Twenty of these a year, two per mannequin: the grip under the heel of a flat metal sole. Measured from the ankle axis, the sole runs from 159 mm ahead to 59 mm behind, is 78 mm across at its widest and narrows to a rounded heel. The mannequin tips backward over whatever touches the floor last, so reach matters.

One M6 floor screw passes through the sole on its centreline, 40 mm behind the ankle. Around it, a steel ring 13 mm across and 1.8 mm thick is glued under the sole; when the screw is tight, that ring must sit on the floor. Without the screw, the ring must stay off it. Leaning back, each heel carries about 130 N. Dry indoor floors.

The steel ring fixes the thickness. At 2 mm the rubber stands 0.2 mm proud of it, so the free figure rests on rubber, and the floor screw squeezes the pad by a tenth before the ring seats.

I follow the sole's outline right to its end at 59 mm, because any step inward there would shorten the lever that keeps the figure up. The pad starts 26 mm behind the ankle, which leaves 6 mm of rubber ahead of the hole. The hole is 16 mm, 1.5 mm clear of the ring all round, so squeezed rubber has somewhere to go.

The remaining area is about 1,380 mm², so 130 N spread over it is only 0.1 MPa. EPDM sheet is enough for that. It is cut flat by laser and bonded on, with no mould, and its symmetry lets one shape serve both feet.

The model, in build123d:

```python
"""Heel pad."""

from build123d import *

SHEET = 5
EDGE = 0.4  # lead-in of every fitted hole
REAMER_ROOM = 0.7  # a blind hole is drilled this much deeper than it is reamed
SUNK = 0.2  # countersunk heads lie this far under the face
PAD = 2
SOLE_INSET = (4, 1)
FOOT = [(-160, 60, 43), (-129, 60, 40), (-93, 56, 35), (-57, 52, 31)]  # toe, heel, half width
FOOT_SHAPE = [(0.64, 0.05), (1, 0.27), (0.92, 0.55), (0.8, 0.82), (0.52, 0.965)]  # shares of the half width and the length
HEEL_PAD = 26
ANCHORS = [(0, 40), (-15, -138), (15, -138)]
ANCHOR_ROOM = 16
THREAD_PITCH = {2.5: 0.45, 3: 0.5, 4: 0.7, 5: 0.8, 6: 1, 8: 1, 12: 1.75}  # M8 is the fine one
TAP_DRILL = {2.5: 2.05, 3: 2.5, 4: 3.3, 5: 4.2, 6: 5, 8: 7, 12: 10.2}
CLEARANCE = {2.5: 2.9, 3: 3.4, 4: 4.5, 5: 5.5, 6: 6.6}
UP, DOWN = (0, 0, 1), (0, 0, -1)
LOW = (Align.CENTER, Align.CENTER, Align.MIN)


def countersink(screw):
    """Diameter of the 90 degree countersink for an ISO 10642 head."""
    return 2.24 * screw + 2 * SUNK


def drilled_size(hole):
    """Diameter and full depth that the drill leaves, ahead of a tap or reamer."""
    if hole.kind == "tapped":
        return TAP_DRILL[hole.d], hole.depth + (0 if hole.through else 2 * THREAD_PITCH[hole.d])
    if hole.kind == "reamed":
        return round(hole.d - 0.2, 1), hole.depth + (0 if hole.through else REAMER_ROOM)
    return CLEARANCE[hole.d] if hole.kind == "sunk" else hole.d, hole.depth


def drill(holes):
    """Cuts the holes into the part that is being built."""
    for hole in holes:
        with Locations(Plane(hole.at, z_dir=hole.along)):
            d, depth = drilled_size(hole)
            Cylinder(d / 2, depth, align=LOW, mode=Mode.SUBTRACT)
            if hole.kind in ("tapped", "reamed"):
                Cylinder(hole.d / 2, hole.depth, align=LOW, mode=Mode.SUBTRACT)
            if hole.kind in ("reamed", "bored"):
                Cone(hole.d / 2 + EDGE, hole.d / 2, EDGE, align=LOW, mode=Mode.SUBTRACT)
            if hole.kind == "sunk":
                Cone(countersink(hole.d) / 2, d / 2, (countersink(hole.d) - d) / 2, align=LOW, mode=Mode.SUBTRACT)


def box_2d(x0, x1, y0, y1, mode=Mode.ADD, corner=0):
    with Locations(((x0 + x1) / 2, (y0 + y1) / 2)):
        if corner:
            RectangleRounded(abs(x1 - x0), abs(y1 - y0), corner, mode=mode)
        else:
            Rectangle(abs(x1 - x0), abs(y1 - y0), mode=mode)


def raise_2d(sketch, z0, z1, mode=Mode.ADD):
    extrude(Pos(0, 0, z0) * sketch, abs(z1 - z0), dir=UP if z1 > z0 else DOWN, mode=mode)


def plate(sketch, holes=(), thickness=SHEET):
    with BuildPart() as part:
        raise_2d(sketch, 0, thickness)
        drill(holes)
    return part.part


def foot_outline(toe, heel, half):
    side = [(u * half, toe + v * (heel - toe)) for u, v in FOOT_SHAPE]
    with BuildSketch() as sketch:
        with BuildLine():
            other = [(-x, y) for x, y in side[::-1]]
            Spline(*other[2:], (0, toe), *side, (0, heel), *other[:2], periodic=True)
        make_face()
        split(bisect_by=Plane.YZ)
        mirror(about=Plane.YZ)
    return sketch.sketch


def sole_outline():
    (toe, heel, half), (sides, ends) = FOOT[0], SOLE_INSET
    return foot_outline(toe + ends, heel - ends, half - sides)


start = HEEL_PAD
end = FOOT[0][1]

with BuildSketch() as sketch:
    add(sole_outline())
    box_2d(-FOOT[0][2], FOOT[0][2], start, end, Mode.INTERSECT)
    with Locations(ANCHORS):
        Circle(ANCHOR_ROOM / 2, mode=Mode.SUBTRACT)

result = plate(sketch.sketch, thickness=PAD)
```
